- Start and stop key on top of a household robot; a finger presses it, a cat may stand on it.
- Heights in mm from the robot's top face, downward. The key's top lies flush at 0.
- It passes a removable lid (0 to 2, hole 19.4) and a fixed deck (3 to 5, hole 19). It must stay in when the lid is off.
- It works a small switch: plunger 3.5 across, top at 8, travel 0.25, force 1.6 N. The switch's case, 6 square, starts at 9.5.
- It shows a lit bar, 2.1 × 11.9 and 1 thick, whose 2 mm leg stands 4.6 off centre and reaches down to 4. A lamp on the switch's board shines into the leg from below.
- The switch's board hangs on two round bosses under the deck, 4.9 across at their root and 14.5 from the key's middle, on opposite sides. Seen from above, their line lies 28° clockwise from the bar.
- Fitted from below, together with the switch.

A travel of only 0.25 mm leaves no room for a loose linkage, so the key grips the switch's plunger directly. A 5.6 mm boss under its top ends in a 3.47 mm hole that presses 1 mm over the plunger. The boss ends 0.5 mm above the switch's case, which leaves the travel free. A cat's weight therefore reaches the plunger first, and that has to be tested.

The cap is 18.6 mm across, which gives 0.2 all round in the deck's hole. A flange of 21.8 mm at its foot can't pass that hole, so the key stays in when the lid is off. The flange sits 0.3 below the deck and never touches it in use.

The top has a slot 1 mm deep for the lit bar and a hole for its leg, both with room for glue. It is moulded in ABS, gated on the flange, where the mark is hidden.

The plunger and the deck's hole are both round, so neither keeps the key from turning. A turn of 30° would take the leg 2.4 mm aside (2 × 4.6 × sin 15°), off its lamp, and the bar would go dim. So the flange has two lugs of its own thickness, 2 mm wide and 5.3 mm apart, that reach out to 14.5 mm from the middle on either side of the board's boss nearer the leg. With 0.2 mm free on each side of the boss, the key can turn by about 0.8° either way, which moves the leg by less than 0.1 mm. Turned half round, the lugs would fit the other boss too, so the key must go onto the switch with the leg's hole over the lamp.

CAD program (CadQuery, mm):

```python
"""Start and stop key. z runs upward from the floor under the robot; the robot's top face, the brief's 0, is at z = 71."""

import cadquery as cq

DRAFT = 1
WALL = 2
PRESS = 0.03
GLUE_GAP = 0.06
BOARD_T = 1.6
TOP_Z = 71
DECK_Z = 66
BUTTON_D = 19
LIGHT_W, LIGHT_L = 2.2, 12
BUTTON_BOARD_Z = 56.4
TACT_H = 5  # height of the switch plunger's top over the board
TACT_BUTTON = 3.5  # diameter of the switch's plunger
BOSS_TURN = -28  # from the bar to the line of the board's bosses
LUG_GAP, LUG_W, LUG_END = 5.3, 2, 14.5  # between the lugs, their width, and their reach from the middle


def level(z):
    return cq.Workplane("XY", origin=(0, 0, z))


TACT_TOP = BUTTON_BOARD_Z + BOARD_T + TACT_H
LIGHT_LEG = (0, -4.6)

r, under, flange = BUTTON_D / 2 - 0.2, TOP_Z - WALL, DECK_Z - 0.3  # the flange only traps it: it never presses the switch
button = (
    cq.Workplane("XZ")
    .polyline([(0, under), (r - 1.5, under), (r - 1.4, DECK_Z - 1.4), (r + 1.6, DECK_Z - 1.4), (r + 1.6, flange), (r, flange), (r - 0.1, TOP_Z), (0, TOP_Z)])
    .close()
    .revolve(360, (0, 0), (0, 1))
    .faces(">Z").edges().fillet(0.4)
)

# two lugs astride a boss of the switch's board keep the key from turning
lugs = (
    level(DECK_Z - 1.4)
    .pushPoints([(s * (LUG_GAP + LUG_W) / 2, -(LUG_END + r) / 2) for s in (-1, 1)])
    .rect(LUG_W, LUG_END - r)
    .extrude(flange - (DECK_Z - 1.4))
    .rotate((0, 0, 0), (0, 0, 1), BOSS_TURN)
)
boss = level(TACT_TOP - 1).circle(5.6 / 2).extrude(under - (TACT_TOP - 1), taper=-DRAFT)

button = (
    button.union(lugs)
    .union(boss)
    .cut(level(TACT_TOP - 1).circle((TACT_BUTTON - PRESS) / 2).extrude(1))
    .cut(level(TACT_TOP).circle(2.2 / 2).extrude(under - 0.6 - TACT_TOP))
    .cut(level(TOP_Z - 1).rect(LIGHT_W, LIGHT_L).extrude(1))
    .cut(level(under).center(*LIGHT_LEG).circle((2 + GLUE_GAP) / 2).extrude(WALL))
)

result = button
```
